Two of these bars, one on each side of the drive, bend a robot thumb at its root. The build needs 400 a year.

Each joins a 4.97 mm bronze trunnion on a sliding nut to a 2.02 mm steel pin, 62.8 mm away. Both ends turn a little, in grease. The bar lies flat in a gap of 2.5 mm, between the drive's flank and the thumb's side wall.

With the thumb fully open, a cover's edge comes near on the palm side. It starts about 12 mm from the small pin and, 15 mm from that pin, reaches to 1.6 mm from the straight line between the pin centres; from there toward the trunnion it falls away. The other side is free there.

Load is compression: 145 N a bar when the thumb presses with 12 N at its tip, 205 N at the motor's limit. If something stops the thumb's first segment instead, the outer joints take no share: the motor's limit is 660 N on the nut, so 330 N a bar.

A flat link with two holes is quickest cut by laser from hard 301 sheet, with the holes reamed to size afterwards. Sheet of 2 mm leaves 0.5 mm of the gap free.

A straight bar would meet the cover's edge. Mine arches away from it, with the knee 11 mm from the small pin. There the section is 4.9 mm deep and its middle lies 2.75 mm off the line of the pins. At 330 N that costs 330/9.8 + 330 x 2.75/8.0 = 147 MPa, little for spring-hard steel.

Compression also raises buckling sideways. Taking 4.9 x 2 mm over the whole 62.8 mm, the critical load is about 1,500 N, 4.5 times the 330 N.

The eyes are 8 mm across round the trunnion's 5 mm hole and 4.4 mm round the 2.05 mm hole. Small lead-ins at the holes ease assembly.

The model, in FreeCAD:

```python
"""Base bar."""

import math
import FreeCAD as App
import Part
from FreeCAD import Vector

THUMB_POSE = 30  # the thumb's first segment, away from the fingers
THUMB_MIDDLE_POSE = 17
RUNNING_D = 2.05
BAR_T = 2
EYE_LEAD_IN = 0.15
LINK_LENGTH = 15.5
SCREW_Z = -7
TRUNNION_D = 5
THUMB_KNUCKLE = (87, 22)
THUMB_CRANK_PIN = (0.2, -8.3)
HORN_PIN = (0.5, 12.5)


def unit(angle):
    return complex(math.cos(angle), math.sin(angle))


def turned(point, angle):
    """A point of a digit's plane after bending by angle, as x + iz."""
    return complex(*point) * unit(-math.radians(angle))


def plus(a, b):
    return (a[0] + b[0], a[1] + b[1])


def slider_x(crank, angle):
    pin = turned(crank, angle)
    return pin.real - math.sqrt(LINK_LENGTH ** 2 - (pin.imag - SCREW_Z) ** 2)


BASE_BAR_LENGTH = abs(complex(*plus(THUMB_KNUCKLE, (slider_x(THUMB_CRANK_PIN, THUMB_MIDDLE_POSE), SCREW_Z))) - turned(HORN_PIN, THUMB_POSE))


def belt(*discs):
    """The face inside a belt round discs (x, y, r), taken anticlockwise. r < 0 is an inside corner."""
    discs = [(complex(x, y), r) for x, y, r in discs]
    normals = [(b - a) / abs(b - a) * unit(-math.acos((ra - rb) / abs(b - a))) for (a, ra), (b, rb) in zip(discs, discs[1:] + discs[:1])]
    xy, edges = lambda p: Vector(p.real, p.imag, 0), []
    for k, (centre, r) in enumerate(discs):
        before, after, (ahead, r_ahead) = normals[k - 1], normals[k], discs[(k + 1) % len(discs)]
        turn = after / before
        sweep = math.copysign(math.copysign(1, r) * math.atan2(turn.imag, turn.real) % math.tau, r)
        edges.append(Part.Arc(*(xy(centre + r * before * unit(sweep * t)) for t in (0, 0.5, 1))).toShape())
        edges.append(Part.makeLine(xy(centre + r * after), xy(ahead + r_ahead * after)))
    return Part.Face(Part.Wire(edges))


def drill(shape, at, d, depth):
    """A hole whose full diameter is depth deep."""
    return shape.cut(Part.makeCylinder(d / 2, depth, at))


def lead_in(shape, at, d, size=0.3):
    return shape.cut(Part.makeCone(d / 2 + size, d / 2 - 0.1, size + 0.1, at))


def base_bar_outline():
    """From the trunnion at the origin to the small pin on +x. The palm side is +y, and the arch near the small pin bends away from it."""
    knee = BASE_BAR_LENGTH - 11
    return belt((0, 0, 4), (knee, 3.4, 8.6), (BASE_BAR_LENGTH, 0, 2.2), (knee, 6, -6.3))


BASE_BAR_HOLES = [(0, TRUNNION_D), (BASE_BAR_LENGTH, RUNNING_D)]
outline = base_bar_outline()
thickness = BAR_T
holes = BASE_BAR_HOLES

p = outline.extrude(Vector(0, 0, thickness))
for x, d in holes:
    p = drill(p, Vector(x, 0, 0), d, thickness)
    p = lead_in(p, Vector(x, 0, 0), d, EYE_LEAD_IN)

result = p
Part.show(result)
```
